- Purpose: inside a vacuum's tank, turn the incoming air aside so that water and chips drop and do not strike the filter.
- Datum: the inlet's level axis, at a plane 180 mm ahead of the tank's upright axis; distances run inward.
- It sits against the inside of the tank's 3 mm wall (180 mm outside radius), over a 52 mm hole.
- Four 3.5 x 19 mm screws pass through it from inside, on a 48 mm square, into blind holes that end 12.5 mm outside the datum.
- The filter, 165 mm across, begins 97 mm in; its top is 10 mm below the inlet's axis.
- Passage: no tighter than a 32 mm bore (804 mm²).
- Environment: wet grit at hose speed.
- Quantity: 150,000 a year.

A closed hood with one side opening does the turning. It reaches 64 mm in, which leaves 33 mm to the filter, and its end is rounded by 14 mm so that debris slides round and does not lodge.

The mouth is cut in the left side, 39 mm long and about 45 mm high. That is some 1,700 mm², twice the hose's area, so the turn does not choke the flow.

The flange is 2.5 mm thick and follows the tank's inner curve. The screws that pass through it clamp the tank's wall, so the part needs no fastenings of its own. Their heads rest on bosses 8.5 mm in, and the tips stop 2 mm short of the blind holes' ends.

PP stands up to water and grit. The piece is injection-moulded: the core leaves through the open flange, and one slide forms the mouth.

CAD program (OpenSCAD, mm):

```openscad
// Deflector. The origin is the datum on the inlet's axis; Z points out of the tank, so depths are negative, and Y points up.

$fn = 96;
eps = 0.01;

WALL = 2.5;
CLEAR_35 = 3.9;
TANK_H = 332;
TANK_R = 180;
TANK_WALL = 3;
SHELF_Z = 283;  // height at which the tank's side bends
TANK_SIDE = [[178.5, 162], [180.5, SHELF_Z], [TANK_R + 1, TANK_H]];
PORT_Z = 272;
PORT_SCREWS = 48;
PORT_D = 57;
PORT_FLANGE = [[34, 0], [28, 28], [0, 34], [-28, 28], [-34, 0], [-28, -28], [0, -34], [28, -28]];
HOOD_L = 64;
HOOD_MOUTH = [[-40, -12], [-11, -12.5], [-11, -51], [-40, -51.5]];  // the deflector opens to the left

// The upper tank, moved in by w, seen from the port: its axis runs along Y.
module tank_cone(w) {
    outline = concat([[0, TANK_SIDE[0][1]]], TANK_SIDE, [[0, TANK_H]]);
    translate([0, -PORT_Z, -TANK_R])
        rotate([-90, 0, 0])
            rotate_extrude($fn = 720)
                offset(delta = -w)
                    polygon(outline);
}

// The round hood, its side and bottom moved in by w.
module hood_body(w) {
    r_top = PORT_D / 2 + 0.3;
    r_bottom = 27.5;
    lean = (r_top - r_bottom) / HOOD_L;
    slant = norm([1, lean]);
    fillet = 14;
    centre = [r_top - lean * (HOOD_L - fillet) - fillet * slant, fillet - HOOD_L];
    steps = 24;
    rotate_extrude()
        polygon([
            [0, 0],
            [0, w - HOOD_L],
            for (i = [0:steps])
                let (a = -90 + (90 - atan(lean)) * i / steps)
                centre + (fillet - w) * [cos(a), sin(a)],
            [r_top - w * slant, 0]
        ]);
}

// Round bosses or holes at the port screws, d across at the top.
module pegs(d, depth, draft) {
    for (x = [-1, 1], y = [-1, 1])
        translate([x * PORT_SCREWS / 2, y * PORT_SCREWS / 2, -depth])
            cylinder(h = depth, r1 = d / 2 - depth * tan(draft), r2 = d / 2);
}

// The flange's outline, moved in by inset: wide arcs on the axes, tight ones at the screws.
module flange(inset = 0) {
    steps = 16;
    polygon([
        for (i = [0:7])
            let (
                p = PORT_FLANGE[i],
                edge = p - PORT_FLANGE[(i + 1) % 8],
                half = asin(edge * p / (norm(edge) * norm(p))),
                r = i % 2 == 0 ? 70 : 5,
                centre = p * (1 - r / cos(half) / norm(p))
            )
            for (j = [0:steps])
                let (a = atan2(p[1], p[0]) + half * (2 * j / steps - 1))
                centre + (r - inset) * [cos(a), sin(a)]
    ]);
}

module flange_block(depth, draft) {
    hull() {
        linear_extrude(eps)
            flange();
        translate([0, 0, -depth])
            linear_extrude(eps)
                flange(depth * tan(draft));
    }
}

module mouth() {
    rotate([90, 0, 0])
        linear_extrude(80, center = true)
            offset(r = 5)
                offset(delta = -5)
                    polygon(HOOD_MOUTH);
}

module deflector() {
    intersection() {
        difference() {
            union() {
                difference() {
                    flange_block(12, 1);
                    tank_cone(TANK_WALL + WALL);
                }
                hood_body(0);
                pegs(7.4, 8.5, 1);
            }
            pegs(CLEAR_35, 8.5 + eps, -0.6);
            hood_body(WALL);
            mouth();
        }
        tank_cone(TANK_WALL);
    }
}

deflector();
```
